- Closes the ends of a doorway gate's two posts. The lower caps are the gate's feet on finished floors; the upper ones cover cut edges at hand height.
- Post: rectangular steel tube, 30 × 20 mm outside, 2 mm corner radii, 1.2 mm wall. Paint may narrow the bore by 0.07 mm a side.
- In one post, a turning latch part comes within 12.8 mm of the tube's mouth.
- Load: the gate's 3.5 kg, shared by two feet, and knocks when it is set down.
- One design for all four places, fitted by hand after painting.
- 120,000 a year.

At this number a moulded part is the obvious choice, and polypropylene is cheap and tough enough for a foot that is set down hard.

The head is 5 mm thick and follows the tube's outline. Its outer edge is rounded by 1 mm, for hands above and floors below. It is cored from inside to leave a 2 mm top, so it doesn't sink as a solid block would.

The plug is 12 mm long and stays 0.8 mm clear of the latch part. Its shank has 0.15 mm of clearance a side. Eight ribs, two on each wall, stand 0.15 mm over the bare bore and crush as the cap goes in, which takes up paint and tube tolerance. Their sloped tips start it by hand. Draft on the head, shank and core suits a mould parted under the head.

The part in CadQuery (millimetres):

```python
"""Post cap."""

import math

import cadquery as cq

TUBE_W = 30
TUBE_D, TUBE_R, TUBE_WALL = 20, 2, 1.2  # depth, corner and wall of the posts
CAP_T = 5
EDGE_R = 1
PLUG_L, PLUG_WALL, CAP_TOP = 12, 1.8, 2
RIB_R = 0.7
RIB_LAND = 2.8
RIB_LEAD = 1.5
LEAD_ANGLE = 14
GRIP, SHANK_GAP = 0.15, 0.15  # a side: ribs over the bare bore (its coat adds 0.07), shank under it
DRAFT, BORE_DRAFT, ROOT_R = 1, 0.5, 0.6


def rounded_rect(width, depth, radius):
    return cq.Sketch().rect(width, depth).vertices().fillet(radius)


def tube_plug(width, depth, radius, tube_wall, head_t, length, rib_places):
    """A head flush with the tube's outline, on a shank whose crush ribs grip the bore."""
    lead_r = RIB_R - (length - RIB_LAND - RIB_LEAD) * math.tan(math.radians(BORE_DRAFT))
    tip_r = lead_r - RIB_LEAD * math.tan(math.radians(LEAD_ANGLE))
    rib = (
        cq.Workplane("XZ")
        .polyline(
            [
                (0, 0),
                (RIB_R, 0),
                (RIB_R, -RIB_LAND),
                (lead_r, RIB_LEAD - length),
                (tip_r, -length),
                (0, -length),
            ]
        )
        .close()
        .revolve(360, (0, 0), (0, 1))
        .val()
    )
    ribs = cq.Workplane("XY").pushPoints(rib_places).eachpoint(lambda loc: rib.moved(loc))

    head = (
        cq.Workplane("XY")
        .placeSketch(rounded_rect(width, depth, radius))
        .extrude(head_t, taper=DRAFT)
        .faces(">Z")
        .edges()
        .fillet(EDGE_R)
    )
    inset = tube_wall + SHANK_GAP
    shank = (
        cq.Workplane("XY")
        .placeSketch(rounded_rect(width - 2 * inset, depth - 2 * inset, radius - inset))
        .extrude(-length, taper=BORE_DRAFT)
    )
    return head.union(shank).union(ribs)


rib_inset, inset = 2 * (TUBE_WALL - GRIP + RIB_R), 2 * (TUBE_WALL + PLUG_WALL)
ribs = [
    (sx * x / 2, sy * y / 2)
    for x, y in [(TUBE_W / 2, TUBE_D - rib_inset), (TUBE_W - rib_inset, TUBE_D / 2)]
    for sx in (-1, 1)
    for sy in (-1, 1)
]
blank = tube_plug(TUBE_W, TUBE_D, TUBE_R, TUBE_WALL, CAP_T, PLUG_L, ribs)
cavity = (
    cq.Workplane("XY", origin=(0, 0, -PLUG_L))
    .placeSketch(rounded_rect(TUBE_W - inset, TUBE_D - inset, EDGE_R))
    .extrude(PLUG_L + CAP_T - CAP_TOP, taper=DRAFT)
    .faces(">Z")
    .edges()
    .fillet(ROOT_R)
)

result = blank.cut(cavity)
```
